A cargo drone's battery packs are lowered by hand onto a shelf. Two of these parts under each pack must guide it into place and then keep it from sliding.

Heights are from the shelf's top face.
- Shelf: aluminium, 2.5 mm thick, with a 5.5 mm hole on the part's axis. Its underside is accessible.
- Pack floor: 1.2 mm sheet, from 2.75 to 3.95 mm high when seated, with a 14.5 mm hole.
- Pocket above that hole: 14.5 mm wide up to 6 mm high, then narrowing evenly to 4 mm at 16.5 mm.
- The pack may arrive 5 mm off to any side.
- Side load: 50 N a part, for a 9.5 kg pack at 1 g.
- Outdoors, wet and dusty, with a pack change after each flight.
- 480 a year.

The part has to catch a hole that is 5 mm off, so its tip must be small and its base a close fit. A cone does both. The tip is 4 mm across, and (14.5 − 4) / 2 = 5.25 mm of offset still lets it enter.

Below the cone a 14 mm cylinder, 5 mm high, locates the pack with 0.25 mm of play all round. It reaches 1 mm past the upper face of the pack's floor, so the sheet bears on the cylinder and not on the slope. The total height of 15 mm leaves 1.5 mm under the pocket's end.

It is round throughout, so it is turned from bar. Stainless 303 cuts freely and stands wet and the rubbing of the sheet's edge. An M5 thread in the base takes a screw from under the shelf. The thread is 7 mm deep; an 8 mm screw through the 2.5 mm shelf uses 5.5 of it.

CAD program (FreeCAD, mm):

```python
"""Battery peg."""

import FreeCAD as App
import Part
from FreeCAD import Vector

PITCH = {3: 0.5, 4: 0.7, 5: 0.8, 6: 1, 8: 1.25, 12: 1.75}
TAP_DRILL = {3: 2.5, 4: 3.3, 5: 4.2, 6: 5, 8: 6.8}
PEG_D = 14
PEG_L = 15
PEG_LAND = 5
PEG_TIP_D = 4
PEG_THREAD = 7


def drilled(shape, at, along, d, depth):
    return shape.cut(Part.makeCylinder(d / 2, depth, at, along))


def drill_depth(m, thread):
    return thread + 3 * PITCH[m]


def tapped(shape, at, along, m, thread):
    shape = drilled(shape, at, along, m, thread)
    return drilled(shape, at, along, TAP_DRILL[m], drill_depth(m, thread))


land = Part.makeCylinder(PEG_D / 2, PEG_LAND)
tip = Part.makeCone(PEG_D / 2, PEG_TIP_D / 2, PEG_L - PEG_LAND, Vector(0, 0, PEG_LAND))
peg = land.fuse(tip).removeSplitter()
peg = tapped(peg, Vector(0, 0, 0), Vector(0, 0, 1), 5, PEG_THREAD)

result = peg
Part.show(result)
```
